This is the pivot on which a robot's front wheel steers, by up to 26°. It turns with the wheel's forked knuckle, inside greased bronze bushes in the axle.

Heights are from the axle's centre. The fork's upper leg spans +28 to +40 and has a 20 mm hole. Its lower leg spans −40 to −28, with a 14 mm reamed hole. The bushes are 20.00 mm in bore and 20 mm long, centred at about ±15. The pin goes in from above and is held below by an M12 lock nut, 14.4 mm high, on a 2.5 mm washer. Tightening the nut must not squeeze the fork onto the axle.

Bumps load it with 232 N m of tilting moment. Salt and mud reach both ends. There are two per robot, so 600 a year.

The nut must clamp something other than the fork's two legs. So the pin steps from 19.94 mm to a 13.96 mm foot at −28, and the nut draws that shoulder down onto the lower leg alone. The head's underside sits at +40.5, 0.5 mm above the upper leg, and never presses on it.

The legs' middles are 68 mm apart, so 232 N m makes 3.4 kN at each. At the bushes, 19 mm further in, that bends the pin with 65 N m, or 83 MPa in a 19.94 mm section. The thinner foot sees about 77 MPa at its shoulder, before the nut's pull. Heat-treated 42CrMo4 has ample margin for both. The pin is turned from bar and zinc plated against salt.

The 0.06 mm of play in the bushes holds grease. The foot ends 1 mm inside the lower leg, so the washer always bears on the leg and the nut always clamps. A 9.4 mm relief follows, over which the nut can run on, and the M12 thread starts at −42.5, at the washer's underside. Two flats, 24 mm apart, hold the head while the nut is tightened.

The model, in CadQuery:

```python
"""Kingpin. Origin: the axle's height. Its foot fits the reamed hole in the fork's lower leg, and its shoulder is drawn down on that leg."""

import cadquery as cq

PITCH = {3: 0.5, 4: 0.7, 5: 0.8, 6: 1, 8: 1.25, 10: 1.5, 12: 1.75, 16: 2}  # ISO coarse threads
EASY = 0.04
KINGPIN_D = 20
KNUCKLE_LEG = 12
KNUCKLE_GAP = 56
KNUCKLE_H = KNUCKLE_GAP + 2 * KNUCKLE_LEG
KINGPIN_FOOT = 14
KINGPIN_HEAD = (28, 7, 24)
KINGPIN_PLAY = 0.06


def threaded_end(d, shoulder, length):
    """The corners of a shaft's threaded end past its shoulder, with the relief."""
    relief, core = 2 * PITCH[d], d / 2 - 0.75 * PITCH[d]
    chamfer, end = 0.7 * PITCH[d], shoulder - length
    return [
        (core, shoulder),
        (core, shoulder - relief),
        (d / 2, shoulder - relief),
        (d / 2, end + chamfer),
        (d / 2 - chamfer, end),
        (0, end),
    ]


KINGPIN_THREAD_Z, KINGPIN_THREAD = 1 - KNUCKLE_H / 2, 21

(head, high, flats), top, shoulder = KINGPIN_HEAD, KNUCKLE_H / 2 + 0.5, -KNUCKLE_GAP / 2
r, foot = (KINGPIN_D - KINGPIN_PLAY) / 2, (KINGPIN_FOOT - EASY) / 2

profile = [
    (0, top + high),
    (head / 2 - 1.5, top + high),
    (head / 2, top + high - 1.5),
    (head / 2, top),
    (r, top),
    (r, shoulder + 0.3),
    (r - 0.3, shoulder),
    (foot, shoulder),
    (foot, KINGPIN_THREAD_Z + 0.5),
    (foot - 0.5, KINGPIN_THREAD_Z),
    *threaded_end(12, KINGPIN_THREAD_Z, KINGPIN_THREAD),
]

result = (
    cq.Workplane("XZ")
    .polyline(profile)
    .close()
    .revolve(360, (0, 0), (0, 1))
    .intersect(cq.Workplane("XY").box(2 * head, flats, 4 * top))
)
```
